This is the through-axle of a two-wheeled salt spreader. It turns in two legs, carries both wheels and drives a gear. Distances are from its middle.

- Leg bearings at ±230 mm; wheel centres at ±336 mm. All bushes, collars and hubs will be bored to suit the axle.
- Full load on each wheel: 360 N, for five winters of about 100 full hopper loads each.
- The gear is held by a 4 mm spring pin at 29.5 mm.
- One wheel is driven by an M5 bolt through hub and axle at 286 mm; the other runs free.
- The outer washers' faces are at ±386.5 mm, and each is kept on by a 4 mm split pin.
- Wheels, collars and gear slide on from the ends.
- It is wet with brine in use and not always rinsed.
- 20,000 a year.

Each wheel stands 106 mm outside its leg, so the whole length between the legs bends under 360 x 0.106 = 38 N m, reversing every turn. Plain 16 mm bar sees 95 MPa. The weak section is the gear's pin hole, where 4 mm is lost right across and the stress is 165 MPa. A 14 mm bar would see 275 MPa there, so I take 16 mm in C45.

Even so, 165 MPa beside a hole is about the fatigue limit of this steel. I estimate some 650 full loads, which covers the 500 asked for but has to be tested, and salt left on will shorten it.

The axle is bright bar cut to 800 mm, so it needs no turning along its length. The ends have 1 mm chamfers to lead the bushes on. The split-pin holes are at ±390 mm, which leaves 1.5 mm between pin and washer. The M5 hole is 5.5 mm. Zinc of 25 µm goes on after drilling.

The part in CadQuery (millimetres):

```python
"""Axle."""

import cadquery as cq

M5_HOLE = 5.5
AXLE_D, AXLE_L, CLIP_X, CLIP_D, DRIVE_X = 16, 800, 390, 4, 286
GEAR_X = 13.5
GEAR_PIN = 4
GEAR_PIN_AT = 16
END_CHAMFER = 1

start = -AXLE_L / 2

clip_holes = (
    cq.Workplane("YZ")
    .pushPoints([(0, s * CLIP_X) for s in (-1, 1)])
    .circle(CLIP_D / 2)
    .extrude(AXLE_D, both=True)
)
drive_hole = (
    cq.Workplane("XZ")
    .center(0, DRIVE_X)
    .circle(M5_HOLE / 2)
    .extrude(AXLE_D, both=True)
)
gear_pin_hole = (
    cq.Workplane("XZ")
    .center(0, GEAR_X + GEAR_PIN_AT)
    .circle(GEAR_PIN / 2)
    .extrude(AXLE_D, both=True)
)

result = (
    cq.Workplane("XY")
    .workplane(offset=start)
    .circle(AXLE_D / 2)
    .extrude(AXLE_L)
    .faces("<Z or >Z")
    .edges()
    .chamfer(END_CHAMFER)
    .cut(clip_holes)
    .cut(drive_hole)
    .cut(gear_pin_hole)
)
```
